This shell keeps a pool vacuum's 19.2 x 37.8 x 70 mm battery and upright 27.7 x 38 mm motor dry at 3 m depth, in sun and leaf-laden water. Measured from where its long axis crosses the motor's: the motor's 55 mm mounting plate seals 23 mm above on a 31 x 2 O-ring, with screws 11 across, 21.3 ahead and 22.7 across, 8 behind, and a 3 mm locating peg 22 ahead; a cover with a 67 mm spigot, 66 x 2.5 O-ring and four screws on an 83 mm circle closes it 85.5 mm behind; it stands on a floor 39.2 mm below, screwed 17 across, 59 behind; and two 4 mm charging studs enter from below, 7.5 across, 61 behind, each sealed by a 4 x 1.5 O-ring. Inside, the battery's cradle is screwed to the shell 20.5 across, 8 above and 65.5 behind. The shell slides in from the rear through a 75 mm tunnel, notched for the cover's screws, then a slot 40 mm wide, 55 mm at plate height, into the 93 mm water throat round the motor; 30,000 a year.

The cover needs a wide round mouth and the water needs a slim body, so the shell is a 74 mm cup with a 39 mm wide neck. ASA stands the sun, and moulding forms all the seats at once.

The neck has a ridged roof, a keel and a round nose, which shed leaves. Its 3 mm side walls are 48 mm tall. As a clamped strip at 29 kPa they see 0.029 × 48² / (2 × 3²) = 3.7 MPa.

Ahead of the roof lies a flat deck, 3.8 mm thick, with the O-ring's groove and a hole for the motor. Ears beside it take the plate's screws outside the seal, so no screw leaks.

At the mouth a 20 degree entry leads the cover's O-ring into a bore that squeezes it by 24 per cent. A key lets the cover in one way round only. Inside, channels keep the studs' nuts from turning.

One long core from the rear forms the inside, drafted 0.6 degrees. A top slide forms the deck, a bottom slide the feet and stud holes.

CAD program (CadQuery, mm):

```python
"""Pod housing."""

from math import radians, tan
import cadquery as cq

DRAFT = 1.5
LONG_DRAFT = 0.6
WALL = 2.5
GAP = 0.3  # running and fitting play between mouldings
LEAD_IN = 0.4
PILOT_D = 2.3
CLEAR_D = 3.3
SIDES = (-1, 1)
REAR_Y = -83
BORE_R = 46.5
SEAT_Z = 20.8
POD_Z = 60
POD_FLANGE_R, POD_FACE_Y = 39.3, REAR_Y - WALL
CUP_R, CUP_BORE_R, CUP_Y, CUP_FLOOR = 37, 33.6, -52.5, 2.8
LUG_CIRCLE_R, LUG_R, LUG_L, LUGS = 41.5, 5.3, 9, 4
NECK_X, NECK_RIDGE, NECK_EAVES, NECK_BILGE, NECK_KEEL = 19.5, 34, 25, -23, -30.5
NECK_T, NOSE_R, DECK, DECK_T, DECK_Y, DECK_R = 3, 19.5, 23, 3.8, -28.5, 20.8
EAR_T, EAR_R = 4, 4  # round the drive's screws
RAIL_X, RAIL_T, RAIL_TOP = 10.5, 1.6, -20.6  # they guide the cradle and fence off the motor's leads
FOOT_AT, FOOT_D = (17, -59), 6.5
CONTACT_AT, CONTACT_Z = (7.5, -61), 25.3
CONTACT_D = 4
CONTACT_HEAD_D = 8.5
CONTACT_GLAND = 2.1
LAND_Z = 29.3
NUT_AF = 5.5
NUT_H = 2.4
TAG_T = 0.6
SQUEEZE, GLAND_DEPTH, GROOVE_WIDTH = 0.76, 1.35, 1.3  # O-ring glands, as shares of the cord
GLAND_ENTRY, GLAND_ANGLE, STRETCH = 2, 20, 1.015  # each large ring clings to its seat
COVER_RING = (66, 2.5)
NECK_RING = (31, 2)
CONTACT_RING = (4, 1.5)
KEY_ANGLE, KEY_W, KEY_R, KEY_Z = 45, 2.4, 31, -6.2  # the cover closes one way round only
SPIGOT_R = 33.5
TOWER_AT = (20.5, 8)
TOWER_Y = -65.5
MOTOR_D = 27.7
FRONT_SCREW = (11, 21.3)
SIDE_SCREW = (22.7, -8)
PEG_Y = 22
PEG_D = 3


def slope(angle):
    return tan(radians(angle))


def gland_r(spigot_r, ring):
    """Radius of the bore that squeezes an O-ring on its spigot."""
    return spigot_r + SQUEEZE * ring[1]


def ear_z(y):
    """Underside of the deck's ears, which is drafted along the neck."""
    return DECK - EAR_T + y * slope(LONG_DRAFT)


def mirrored(*places):
    return [(s * x, y) for x, y in places for s in SIDES]


def across(y, z=0):
    """The plane across the pod at y, which faces the rear."""
    return cq.Plane((0, y, z), (1, 0, 0), (0, -1, 0))


def ahead(y):
    """The plane across the pod at y, which faces the nose."""
    return cq.Plane((0, y, 0), (-1, 0, 0), (0, 1, 0))


def at(places, tool):
    """Copies of a tool at the places on a workplane's stack, or at its origin."""
    return places.eachpoint(lambda loc: tool.val().moved(loc), True)


def outline(corners):
    """A closed outline; a third number rounds that corner."""
    points = [c[:2] for c in corners]
    sketch = cq.Sketch().polygon(points + points[:1])
    for x, y, r in [c for c in corners if len(c) > 2]:
        sketch = sketch.vertices(cq.selectors.NearestToPointSelector((x, y, 0))).fillet(r).reset()
    return sketch


def both_sides(half):
    """Corners on the right, followed by their mirror images."""
    return half + [(-c[0], *c[1:]) for c in half[::-1] if c[0]]


def turned(profile):
    """A round body about Z from its (radius, height) profile."""
    return cq.Workplane("XZ").placeSketch(outline(profile)).revolve(360, (0, 0, 0), (0, 1, 0))


def peg(d, start, end, draft=0.0):
    """A round along Z of diameter d at start, which narrows toward end."""
    return turned([(0, start), (d / 2, start), (d / 2 - abs(end - start) * slope(draft), end), (0, end)])


def socket(d, mouth, floor, draft=0.0):
    """A hole along Z with a lead-in at its mouth."""
    way = 1 if floor > mouth else -1
    return turned([(0, mouth), (d / 2 + LEAD_IN, mouth), (d / 2, mouth + way * LEAD_IN), (d / 2 - abs(floor - mouth) * slope(draft), floor), (0, floor)])


def face_groove(ring, face, way):
    """The groove for an O-ring that a flat plate closes."""
    inner, floor = STRETCH * ring[0] / 2, face + way * SQUEEZE * ring[1]
    return turned([(inner, face), (inner + GROOVE_WIDTH * ring[1], face), (inner + GROOVE_WIDTH * ring[1], floor), (inner, floor)])


def block(length, width, start, end, draft=0.0):
    """A bar along Z of that size at start, which narrows toward end."""
    shrink = 2 * abs(end - start) * slope(draft)
    return (
        cq.Workplane("XY", origin=(0, 0, start))
        .rect(length, width)
        .workplane(offset=end - start)
        .rect(length - shrink, width - shrink)
        .loft(ruled=True)
    )


def neck_outline(inset):
    """The neck's section, with a ridge and a keel that shed leaves."""
    return outline(both_sides([(0, NECK_RIDGE - 1.1 * inset), (NECK_X - inset, NECK_EAVES - 0.65 * inset, 4 - inset), (NECK_X - inset, NECK_BILGE + 0.7 * inset, 4 - inset), (0, NECK_KEEL + 1.1 * inset)]))


def ear_section(grow):
    """The deck's side ears, seen from the rear."""
    return outline(both_sides([(SIDE_SCREW[0] + EAR_R + grow, ear_z(CUP_Y) - grow), (SIDE_SCREW[0] + EAR_R + grow, DECK + grow)]))


GLAND_R, GLAND_FLOOR = gland_r(SPIGOT_R, COVER_RING), -GLAND_ENTRY - GLAND_DEPTH * COVER_RING[1]
CONTACTS, DRIVE_SCREWS = mirrored(CONTACT_AT), mirrored(FRONT_SCREW, SIDE_SCREW)


def pod_room():
    """The dry room in cup and neck, which one core forms from the rear."""
    floor, ceiling = CUP_Y - CUP_FLOOR, DECK - DECK_T
    room = cq.Workplane(ahead(floor - 1)).placeSketch(neck_outline(NECK_T)).extrude(NOSE_R - floor - 1, taper=LONG_DRAFT)
    room = room.cut(nose_trim(NOSE_R - NECK_T))
    room = room.cut(
        cq.Workplane("YZ")
        .polyline([(DECK_Y - NECK_T - 1, 40), (DECK_Y - NECK_T, ceiling + 0.2), (NOSE_R, ceiling - 0.35), (NOSE_R, 40)])
        .close()
        .extrude(NECK_X, both=True)
    )
    rails = cq.Workplane(across(floor)).pushPoints(mirrored((RAIL_X, RAIL_TOP - 5)))
    room = room.cut(at(rails, block(RAIL_T, 10, 0, floor - NOSE_R, -LONG_DRAFT)))

    face = cq.Workplane(across(POD_FACE_Y))
    bore = turned([(0, 0), (GLAND_R + GLAND_ENTRY * slope(GLAND_ANGLE), 0), (GLAND_R, -GLAND_ENTRY), (GLAND_R, GLAND_FLOOR), (CUP_BORE_R + LEAD_IN, GLAND_FLOOR), (CUP_BORE_R, GLAND_FLOOR - LEAD_IN),
                   (CUP_BORE_R - 0.25, POD_FACE_Y - floor, 0.8), (0, POD_FACE_Y - floor)])
    key = block(4, KEY_W, KEY_Z, POD_FACE_Y - floor, -LONG_DRAFT).translate((KEY_R + 2, 0, 0)).rotate((0, 0, 0), (0, 0, 1), KEY_ANGLE)
    room = room.union(at(face, bore)).cut(at(face, key))

    # bosses for the cradle, and a channel that keeps each contact's nut from turning
    tower = peg(FOOT_D, 0, TOWER_Y - floor, -DRAFT).cut(socket(PILOT_D, 0, TOWER_Y - floor + 1))
    room = room.cut(at(cq.Workplane(across(TOWER_Y)).pushPoints(mirrored(TOWER_AT)), tower))
    rear = CONTACT_AT[1] - NUT_AF
    land = block(NUT_AF + 3, 2 * (TAG_T + NUT_H), 0, rear - floor, -LONG_DRAFT)
    channel = (
        land
        .cut(block(NUT_AF + GAP, 10, 0, rear - floor, LONG_DRAFT).translate((0, 5 - NUT_AF * slope(LONG_DRAFT), 0)))
        .union(land.translate((0, -4, 0)))
    )
    nuts = cq.Workplane(across(rear, LAND_Z - POD_Z)).pushPoints(mirrored((CONTACT_AT[0], 0)))
    return room.cut(at(nuts, channel))


def nose_trim(radius):
    """What lies ahead of the neck's round nose."""
    return cq.Workplane("XY").box(60, 30, 80, centered=(True, False, True)).cut(peg(2 * radius, -41, 41))


def deck_ears():
    """The round deck and its four ears, with a drafted underside."""
    under = cq.Plane((0, 0, DECK), (-1, 0, 0), (0, 0, -1))
    ears = peg(2 * DECK_R, DECK, DECK - EAR_T - 1, -LONG_DRAFT)
    x, y = FRONT_SCREW
    front = outline(both_sides([(x + EAR_R + 1.5, 5), (x + EAR_R, y + EAR_R, EAR_R)]))
    x, y = SIDE_SCREW
    side = outline(both_sides([(NECK_X - 2, y - 2.5 * EAR_R), (x + EAR_R, y - EAR_R + 1, EAR_R), (x + EAR_R, y + EAR_R - 1, EAR_R), (NECK_X - 2, y + 2.5 * EAR_R)]))
    for section in (front, side):
        ears = ears.union(cq.Workplane(under).placeSketch(section).extrude(EAR_T + 1, taper=-LONG_DRAFT))
    # plugs for the slots through which the side ears enter the throat
    plugs = cq.Workplane(ahead(CUP_Y - 1)).placeSketch(ear_section(GAP)).extrude(16, taper=LONG_DRAFT)
    ears = ears.union(plugs.cut(peg(2 * BORE_R + 2, 0, NECK_RIDGE, -LONG_DRAFT)))
    above = cq.Workplane("YZ").polyline([(-60, ear_z(-60)), (40, ear_z(40)), (40, 40), (-60, 40)]).close().extrude(60, both=True)
    return ears.intersect(above)


def make_pod_housing():
    """Its origin lies where the pod's long axis crosses the motor's; SEAT_Z, CONTACT_Z and LAND_Z are heights over the pool's floor, which lies POD_Z below."""
    length = CUP_Y - POD_FACE_Y
    # neck, with a flat deck and four ears for the drive
    part = cq.Workplane(ahead(CUP_Y - 1)).placeSketch(neck_outline(0)).extrude(NOSE_R + 2 - CUP_Y, taper=LONG_DRAFT)
    part = part.cut(nose_trim(NOSE_R))
    part = part.cut(
        cq.Workplane("YZ")
        .polyline([(DECK_Y - 1, 40), (DECK_Y, DECK), (30, DECK), (30, 40)])
        .close()
        .extrude(NECK_X + 1, both=True)
    )
    part = part.union(deck_ears())

    # cup, flange and lugs
    face = cq.Workplane(across(POD_FACE_Y))
    part = part.union(at(face, turned([(0, 0), (POD_FLANGE_R, 0), (POD_FLANGE_R, -WALL), (CUP_R, -WALL), (CUP_R - 0.4, -length, 2.5), (0, -length)])))
    part = part.union(
        cq.Workplane(ahead(POD_FACE_Y))
        .polarArray(LUG_CIRCLE_R - 5, 0, 360, LUGS)
        .slot2D(10 + 2 * LUG_R, 2 * LUG_R)
        .extrude(LUG_L, taper=DRAFT)
    )

    # feet, and spot faces for the charging contacts with a rib left between them
    feet = cq.Workplane("XY").pushPoints(mirrored(FOOT_AT))
    contacts = cq.Workplane("XY").pushPoints(CONTACTS)
    part = part.union(at(feet, peg(FOOT_D, SEAT_Z - POD_Z, -29, -DRAFT)))
    part = part.cut(at(contacts, peg(CONTACT_HEAD_D + 0.6, CONTACT_Z - POD_Z, -CUP_R, -DRAFT)))
    part = part.cut(pod_room())
    part = part.cut(at(feet, socket(PILOT_D, SEAT_Z - POD_Z, SEAT_Z - POD_Z + 7)))
    part = part.cut(at(contacts, socket(2 * gland_r(CONTACT_D / 2, CONTACT_RING), CONTACT_Z - POD_Z, CONTACT_Z - POD_Z + CONTACT_GLAND)))
    part = part.cut(at(contacts, peg(CONTACT_D + 0.1, CONTACT_Z - POD_Z, LAND_Z - POD_Z + 0.1)))
    part = part.cut(at(face.polarArray(LUG_CIRCLE_R, 0, 360, LUGS), socket(PILOT_D, 0, 1.4 - LUG_L)))
    part = part.cut(at(face.polarArray(CUP_R + 1, 0, 360, LUGS), block(1.7, 6.2, 0, WALL - LUG_L, DRAFT)))  # coring

    # the drive's O-ring groove, and holes for its motor, peg and screws
    part = part.cut(face_groove(NECK_RING, DECK, -1)).cut(socket(MOTOR_D + 2 * GAP, DECK, DECK - DECK_T - 1))
    part = part.cut(at(cq.Workplane("XY").pushPoints(DRIVE_SCREWS), peg(CLEAR_D, DECK, DECK - EAR_T - 1)))
    return part.cut(socket(PEG_D + 0.2, DECK, DECK - EAR_T + 1).translate((0, PEG_Y, 0)))


result = make_pod_housing()
```
